- Carries the flight battery on top of a racing quadcopter, with two radio modules taped below.
- Datum: middle of the aircraft; x left, y to the tail, mm.
- Four posts below, M3: ±10/−37, ±13/36.
- Side panels 1.5 thick, inner faces at x ±19.5, with slots 5.9 × 1.7 at y −18 and 18.5 to locate this part.
- A screw head on each panel's inner face at y 28, level with this part: 4.2 across, 1.83 high.
- Battery 35 wide, 72 long, 146 g, centred at y −8 on a 68 long pad. A strap 20 wide and 1.2 thick goes round battery and deck at y 2, inside the panels.
- An XT60 socket, 15.6 × 8.1, and two 1.1 mm coax leads come up from below near y 36.
- The tail's head begins at y 53.5.
- Worst load: the battery presses with 8.1 N in a hard landing.
- Quantity: 5,000 a year.

The strap decides the width. At 35 the deck is as wide as the battery and leaves 2 mm to each panel, enough for a 1.2 strap. It passes the screw heads at y 28 by only 0.17, so it can't be wider there. Only four tabs, 4 wide, reach into the panels' slots, and the strap runs between them.

The deck is routed from 1.5 mm 7075-T6. Between posts 73 apart, 8.1 N spread along it gives 8.1 × 73 / 8 = 74 N mm. Over 13.1 mm³ that is 5.6 MPa, so thickness is set by the slots and by crashes rather than by this load. The tabs' inside corners have a radius of 1.5, which a 2.5 cutter can make. The router leaves all edges square: they would chafe the strap and the leads in the window, and bared battery leads could short through the deck with no fuse to stop them. So the deck is tumbled after routing, which rounds every edge to a radius of about 0.2, and only then anodised. The model shows the deck before tumbling.

A 19 × 13.5 window at y 36.25 passes the socket and the coax. It lies between the rear posts, where the bending is small, and leaves 1.9 of metal beside each 3.2 screw hole. The tail end widens to 38.6 and stops at y 53.

The model, in CadQuery:

```python
"""Deck."""

import cadquery as cq

CLEAR_3 = 3.2
SHEET_T = 1.5
PANEL_X = 19.5  # inner face of a side panel
TAB_W, TABS_Y = 4, (-18, 18.5)
POSTS = [(10, -37), (13, 36)]
DECK_OUTLINE = [(17.5, -44), (17.5, 40), (19.3, 43), (19.3, 53)]
DECK_WINDOW = (19, 13.5, 2, 0, 36.25)  # passes the socket on its pigtail, and the whips' coax


def both(half):
    """An outline from its right half."""
    return [*half, *[(-x, y) for x, y in reversed(half)]]


def pairs(places):
    """Each place on the left and on the right side."""
    return [(side * x, y) for x, y in places for side in (1, -1)]


def oblong(w, h, r, x, y):
    """A block with rounded corners, as thick as the sheet."""
    return cq.Workplane("XY").center(x, y).rect(w, h).extrude(SHEET_T).edges("|Z").fillet(r)


# As routed; all edges are then tumbled round to about 0.2, for the strap and the leads, before anodising
tabs = (
    cq.Workplane("XY")
    .pushPoints([(0, y) for y in TABS_Y])
    .rect(2 * (PANEL_X + SHEET_T), TAB_W)
    .extrude(SHEET_T)
)
deck = cq.Workplane("XY").polyline(both(DECK_OUTLINE)).close().extrude(SHEET_T).union(tabs)

# Roots of the tabs, then the lower corners, the flare and the upper corners
deck = deck.edges("|Z").edges(cq.selectors.BoxSelector((-18, -25, -1), (18, 25, 3))).fillet(1.5)
deck = deck.edges("|Z").edges("<Y").fillet(3)
deck = deck.edges("|Z").edges(cq.selectors.BoxSelector((-20, 39, -1), (20, 44, 3))).fillet(3)
deck = deck.edges("|Z").edges(">Y").fillet(2)

deck = deck.cut(cq.Workplane("XY").pushPoints(pairs(POSTS)).circle(CLEAR_3 / 2).extrude(SHEET_T))
deck = deck.cut(oblong(*DECK_WINDOW))

result = deck
```
